- Turns a robot's lower arm about the upper arm's length and carries it. A cable with a 9 mm plug runs through.
- Datum: the upper end of the spindle; z down the arm.
- Bearings, 25 × 37 × 7, at z 4 to 11 and 20 to 27; their inner rings measure 28.8 outside.
- A hollow servo shaft, 17 mm, enters from above to z 21, with a 5 × 3 × 18 key.
- The elbow's ring meets it at z 90: M4 threads at ±19, ±10 and two 4 mm dowels at ±21.
- A sleeve is screwed to the upper face of the same end, at z 84, by two M4, 40 apart, square to the dowels.
- Peak 16 N m of twist, 36 N m of bending.
- Sheltered from rain. 40 a year.

The key decides the material. At 16 N m it pushes with 1.9 kN on a flank of 13 × 1.1 mm, which is 132 MPa. 7075-T6 has a yield near 500 MPa and takes that with room, at a third of steel's weight out on the arm.

It is turned in one piece. A 24.98 mm journal slides into both bearings, with a 28.5 mm shoulder below them that stays inside the inner ring's edge. A circlip groove ends at z 4 and holds the stack from above.

The bore is 17 mm for the servo and 20.5 mm below it, so the plug passes. At the thinnest full ring, 24.98 over 20.5 mm, bending gives 43 MPa and twist 10 MPa, which 7075-T6 takes with room.

The keyway is broached down to the step in the bore, and the broach runs out into the wider bore below. That sets the 20.5 mm. The keyway's floor lies 9.7 mm from the axis, so a 19 mm bore, with its wall at 9.5 mm, would leave a ledge of 0.2 mm, and of 0.5 mm at the keyway's corners. At 20.5 mm the corners clear the wall by 0.2 mm. The 52 × 6 mm flange has four screw holes, two reamed 4.03 mm holes that slide over the dowels, and two M4 threads for the sleeve.

The part in CadQuery (millimetres):

```python
"""Twist spindle."""

import cadquery as cq

CLEAR = {3: 3.4, 4: 4.5, 5: 5.5, 6: 6.6, 8: 9, 10: 11}
EDGE = 0.5  # lead-in chamfer of turned pieces
SLIP = 0.02  # comes off a shaft that slides into its hub
CIRCLIPS = {15: (14.3, 1, 1.1, 3.6, 2.2, 1.7, 3.3), 25: (23.9, 1.2, 1.3, 4.4, 3, 2, 4.2),  # DIN 471: groove, thickness, groove width,
            40: (37.5, 1.75, 1.85, 6, 4.4, 2.5, 5.6)}  # lug, back, plier hole, gap
STEM_BOLTS = (38, 20)
STEM_DOWELS = 42
DOWEL_SLIP_HOLE = 4.03  # the dowels are tight in the ring, and slide into the flange
TWIST_SERVO_SHAFT = 17
# steps (diameter, up to z); grooves (diameter, from z, width)
TWIST_SPINDLE_OUTSIDE = [(25 - SLIP, 27), (28.5, 84), (52, 90)]
TWIST_SPINDLE_INSIDE = [(TWIST_SERVO_SHAFT, 24), (20.5, 90)]  # the keyway's broach runs out into the lower bore
TWIST_SPINDLE_GROOVES = [(CIRCLIPS[25][0], 4 - CIRCLIPS[25][2], CIRCLIPS[25][2])]
TWIST_KEY_WIDTH = 5
TWIST_KEY_HUB_DEPTH = 1.2
SLEEVE_BOLTS = 40


def stepped(steps, side):
    """The (r, z) outline of a turned outside (side 1) or bore (side -1), with its edges broken."""
    points = [(steps[0][0] / 2 - side * EDGE, 0), (steps[0][0] / 2, EDGE)]
    for (a, z), (b, _) in zip(steps, steps[1:]):
        a, b = a / 2, b / 2
        if side * (b - a) > 0:
            points += [(a, z), (b - side * EDGE, z), (b, z + EDGE)]
        else:
            points += [(a, z - EDGE), (a - side * EDGE, z), (b, z)]
    r, z = steps[-1][0] / 2, steps[-1][1]
    return points + [(r, z - EDGE), (r - side * EDGE, z)]


def section_of(outside, inside, grooves):
    """Half the section of a turned piece, ready to revolve."""
    points = stepped(outside, 1) + stepped(inside, -1)[::-1]
    section = cq.Sketch().polygon(points + points[:1])
    for d, z, width in grooves:
        section = section.push([(d / 2 + 3 / 2, z + width / 2)]).rect(3, width, mode="s").reset()
    return section


def hub_keyway(width, hub_depth, d, length):
    """A keyway toward +x, through a bore."""
    return cq.Workplane("XY").box(d / 2 + hub_depth, width, 2 * length, centered=(False, True, True))


end = TWIST_SPINDLE_OUTSIDE[-1][1]
t = end - TWIST_SPINDLE_OUTSIDE[-2][1]

spindle = (
    cq.Workplane("XZ")
    .placeSketch(section_of(TWIST_SPINDLE_OUTSIDE, TWIST_SPINDLE_INSIDE, TWIST_SPINDLE_GROOVES))
    .revolve(360, (0, 0, 0), (0, 1, 0))
    .cut(hub_keyway(TWIST_KEY_WIDTH, TWIST_KEY_HUB_DEPTH, *TWIST_SPINDLE_INSIDE[0]))
)

# Four screws and two dowels, for the stem of a joint ring
spindle = (
    spindle.copyWorkplane(cq.Workplane("XY", origin=(0, 0, end)))
    .rarray(*STEM_BOLTS, 2, 2)
    .hole(CLEAR[4], t)
    .pushPoints([(-STEM_DOWELS / 2, 0), (STEM_DOWELS / 2, 0)])
    .hole(DOWEL_SLIP_HOLE, t)
)

# Tapped through, for the sleeve
spindle = spindle.pushPoints([(0, -SLEEVE_BOLTS / 2), (0, SLEEVE_BOLTS / 2)]).hole(4, t)

result = spindle
```
